Base of a bench apparatus of about 3.15 kg in all, limit 3.5 kg. Zero is its top face, on the axis of a hand-turned magnet wheel.

A channel floor, 120 × 220 mm, lies on top. The wheel is 132 mm across and reaches from 9 mm below zero to 5 mm above, with 1 mm free beneath. A recess under it, 56.5 mm across, rests and rubs on you 7.5 mm below zero. Thumbs must reach its rim at both long sides. Its pivot has a 7.92 mm shoulder that ends 10.5 mm below zero, then an M5 thread 7.5 mm long.

M4 × 30 cap screws at ±52, ±95 come from below and must end 20 mm above zero. Dowels of 4 mm, at ±52, ±62, need 6 mm of hold. A hand may press down with 100 N at 163 mm along the length; nothing may tip. Rubber feet are 14 mm. Splashes occur. 20 a year.

Tipping sets the length. The plate is 280 mm long, with its feet 131 mm from the middle. The hand then gives 100 × 32 = 3.2 N m against 31 N × 131 mm = 4.1 N m.

Aluminium is non-magnetic and light; the same plate in steel would weigh 3.7 kg. It is milled from plate and anodised against splashes.

At 18 mm thick it keeps 8 mm under the 10 mm deep well. The well is 135 mm round, with 80 mm wide openings at the sides for thumbs. A 56 mm boss rises 2.5 mm in it. Its middle is relieved by 0.5 mm, so the wheel rubs on a ring from 44 to 56 mm. Boss, pilot seat and thread share one axis.

Counterbores 8 mm deep hide the screw heads and leave 10 mm of plate, so that the 30 mm screws end 20 mm above it. The dowels press into 4 mm seats, 6 mm deep.

The model, in build123d:

```python
"""Stage plate. Here z = 0 is its underside; the top face, the brief's zero, is at z = 18."""

from build123d import *

LEAD_IN = 0.4  # chamfer of bores, sockets and spigots
CHIP_W = 120
FLOOR_T, THIN_FLOOR_T = 10, 4  # thin over the magnet holder
HOLDER_D, HOLDER_T = 132, 14
HOLDER_BORE_D = 8
HOLDER_GAP = 1  # over and under it
SKIRT_H = 1.5
STAGE_L, STAGE_T, STAGE_CORNER_R = 280, 18, 3
WELL_D = HOLDER_D + 3  # room for the holder's nylon to swell
WINDOW_W = 80  # the holder's rim stands out at both sides
FLOOR_WELL_DEPTH = FLOOR_T - THIN_FLOOR_T
WELL_DEPTH = HOLDER_T + 2 * HOLDER_GAP - FLOOR_WELL_DEPTH
BOSS_D, BOSS_H = 56, HOLDER_GAP + SKIRT_H
BOSS_Z = STAGE_T - WELL_DEPTH + BOSS_H
BOSS_RELIEF_D, BOSS_RELIEF_DEPTH = 44, 0.5  # leaves the ring on which the holder rubs
PILOT_DEPTH = 3
RUBBER_SEAT_D, RUBBER_SEAT_DEPTH, RUBBER_INSET = 14.5, 1, 9
RUBBER_FEET = [(x * (CHIP_W / 2 - RUBBER_INSET), y * (STAGE_L / 2 - RUBBER_INSET)) for x in (-1, 1) for y in (-1, 1)]
PIVOT_THREAD_D = 5
SCREW_CLEAR_D, COUNTERBORE_D, COUNTERBORE_DEPTH = 4.5, 8, 8
DOWEL_D = 4
DOWEL_SEAT_L = 6  # in the stage plate
FIXING_X = 52
SCREW_Y = 95
DOWEL_Y = 62
SCREWS = [(x, y) for x in (-FIXING_X, FIXING_X) for y in (-SCREW_Y, SCREW_Y)]
DOWELS = [(x, y) for x in (-FIXING_X, FIXING_X) for y in (-DOWEL_Y, DOWEL_Y)]
UP = (Align.CENTER, Align.CENTER, Align.MIN)
DOWN = (Align.CENTER, Align.CENTER, Align.MAX)


def seat(diameter, depth):
    """Sinks a flat-bottomed hole with its lead-in at each current location."""
    Cylinder(diameter / 2, depth, align=DOWN, mode=Mode.SUBTRACT)
    Cone(diameter / 2, diameter / 2 + LEAD_IN, LEAD_IN, align=DOWN, mode=Mode.SUBTRACT)


def well():
    """Outline of the magnet holder's well, open at both sides."""
    with BuildSketch() as outline:
        Circle(WELL_D / 2)
        Rectangle(WELL_D, WINDOW_W)
    return outline.sketch


outline = Plane.XY.offset(STAGE_T) * well()
with BuildPart() as stage:
    with BuildSketch():
        RectangleRounded(CHIP_W, STAGE_L, STAGE_CORNER_R)
    extrude(amount=STAGE_T)
    extrude(outline, amount=-WELL_DEPTH, mode=Mode.SUBTRACT)
    # Boss with its friction ring, and the pivot's pilot seat and thread
    with Locations((0, 0, BOSS_Z)):
        Cylinder(BOSS_D / 2, BOSS_H, align=DOWN)
        chamfer(stage.edges(Select.LAST).group_by(Axis.Z)[-1], LEAD_IN)
        Cylinder(BOSS_RELIEF_D / 2, BOSS_RELIEF_DEPTH, align=DOWN, mode=Mode.SUBTRACT)
    with Locations((0, 0, BOSS_Z - BOSS_RELIEF_DEPTH)):
        seat(HOLDER_BORE_D, PILOT_DEPTH - BOSS_RELIEF_DEPTH)
        Hole(PIVOT_THREAD_D / 2)
    with Locations(*[Location(place, (180, 0, 0)) for place in SCREWS]):
        CounterBoreHole(SCREW_CLEAR_D / 2, COUNTERBORE_D / 2, COUNTERBORE_DEPTH)
    with Locations(*[(x, y, STAGE_T) for x, y in DOWELS]):
        seat(DOWEL_D, DOWEL_SEAT_L)
    with Locations(*RUBBER_FEET):
        Cylinder(RUBBER_SEAT_D / 2, RUBBER_SEAT_DEPTH, align=UP, mode=Mode.SUBTRACT)

result = stage.part
```
